Four rollers guide a carriage in two aluminium channels, quietly enough for a bedroom; 1,600 are needed a year. Each carries up to 500 N at 14 mm/s, for 8 hours a day. From the carriage's side plate outward, the channel begins at 2.0 mm and its web stands at 16.8 mm; between its flanges it is 26.4 mm high. The roller is pressed onto a plain bush, 12 mm outside, whose 18 mm flange faces the plate and ends at 1.2 mm, and whose body ends at 12.2 mm. The fixed axle's head and shim, 12 mm across, stand from 12.3 to 16.1 mm.

Acetal runs quietly on aluminium without grease and turns cleanly from bar. The outside is 26 mm, which leaves 0.4 mm in the channel, so the roller touches one flange at a time and rolls instead of rubbing on both.

The width uses the space there is: 15.3 mm, from the bush's flange to 0.3 mm short of the web. After a 0.8 mm chamfer on each edge, 13.7 mm bears on the flange. At 500 N the peak contact pressure is about 52 MPa, below acetal's yield of about 65. A narrower roller would eat into that margin.

The axle's head would otherwise stick out toward the web. A recess, 15 mm across and 4.3 mm deep, takes it in and clears the shim by 1.5 mm all round. The 11 mm of hub that remains matches the bush's body, so the bush is gripped over its full length. Bore and recess are cut from the same side, in one setting.

The model, in build123d:

```python
"""Roller. z = 0 is the face against the bush's flange, 1.2 mm from the carriage's side plate; z points outward, to the channel's web."""

from build123d import *

ROLLER_D = 26
ROLLER_W = 15.3
ROLLER_HUB = 11
ROLLER_BORE = 12
ROLLER_EDGE = 0.8
ROLLER_RECESS = 15


def ring(outer, bore, length, edge=0):
    with BuildPart() as piece:
        with BuildSketch():
            Circle(outer / 2)
            Circle(bore / 2, mode=Mode.SUBTRACT)
        extrude(amount=length)
        if edge:
            chamfer(piece.edges().filter_by(GeomType.CIRCLE).filter_by(lambda e: e.radius > outer / 2 - 0.01), edge)
    return piece.part


with BuildPart() as roller:
    add(ring(ROLLER_D, ROLLER_BORE, ROLLER_W, ROLLER_EDGE))
    with Locations((0, 0, ROLLER_W)):
        Hole(ROLLER_RECESS / 2, ROLLER_W - ROLLER_HUB)  # room for the axle's head

result = roller.part
```
